One side of a drone's tilting camera turns on this pivot, and the camera's leads come out through its middle. Distances run inward from the outer face of the carrier's side wall.

The wall is of PC-ABS, 1.2 mm thick with a 4.12 mm hole. A 684 ball bearing (4 mm bore, 4 wide) sits in the camera from 2.6 to 6.6. The pivot must stay fixed in the wall and in the bearing's inner ring, and no fitting force may pass through the balls. The camera's plug, 2.6 x 1 mm across, has to be threaded through end on, followed by a second lead of 0.7 mm; a slit sleeve of 3.15 mm outside diameter then protects both.

Outside the wall, leads cross within 1.6 mm under a cap. Half of an 11 g camera hangs on it, in knocks of 50 times gravity. Annual quantity: 20,000.

The plug sets the bore: across its corners it measures 2.8 mm, so 3.2 lets it and the sleeve through. The bearing sets the outside. At 3.97 mm the shank slips into the 4 mm ring by hand, and retaining compound fills the 0.03 of play, so no fitting force crosses the balls. In the wall's hole the play is 0.15, and there two-part epoxy holds the pivot, round the shank and under the head. Retaining compound can crack PC-ABS, so it is used sparingly and kept off the wall.

That leaves a wall of 0.385 mm. The load is small: 2.7 N acting 3.4 mm from the carrier's wall bends it with 9 N mm, or 3 MPa. Free-cutting brass turns cleanly at this thickness, and the part is turned, drilled and parted off in one set-up, which keeps bore and shank concentric.

The shank is 6.6 mm long and ends flush with the bearing's far side, with a 0.15 mm chamfer to find the ring. A head 6.5 mm across sets the depth against the wall; it is only 0.3 thick, to leave the leads their room under the cap.

The model, in FreeCAD:

```python
"""Tilt pivot. Hollow, for the camera's lead. Its head bears on z = 0."""

import FreeCAD as App
import Part
from FreeCAD import Vector

CAMERA_HALF = 13.9
YOKE_Y = 14.3
YOKE_T = 1.2
PIVOT_D, PIVOT_HEAD, PIVOT_LEAD, LEAD_BORE = 3.97, (6.5, 0.3), 0.15, 3.2  # the pivot slips into a 684 bearing, with retaining compound


def turned(profile):
    """A profile of (radius, height) revolved about the z axis."""
    points = [Vector(radius, 0, height) for radius, height in profile]
    section = Part.Face(Part.makePolygon(points + points[:1]))
    return section.revolve(Vector(0, 0, 0), Vector(0, 0, 1), 360)


BEARING_Y = (CAMERA_HALF - 5, CAMERA_HALF - 1)
PIVOT_L = YOKE_Y + YOKE_T - BEARING_Y[0]

pivot = turned([
    (LEAD_BORE / 2, -PIVOT_L),
    (PIVOT_D / 2 - PIVOT_LEAD, -PIVOT_L),
    (PIVOT_D / 2, -PIVOT_L + PIVOT_LEAD),
    (PIVOT_D / 2, 0),
    (PIVOT_HEAD[0] / 2, 0),
    (PIVOT_HEAD[0] / 2, PIVOT_HEAD[1]),
    (LEAD_BORE / 2, PIVOT_HEAD[1]),
])

result = pivot
Part.show(result)
```
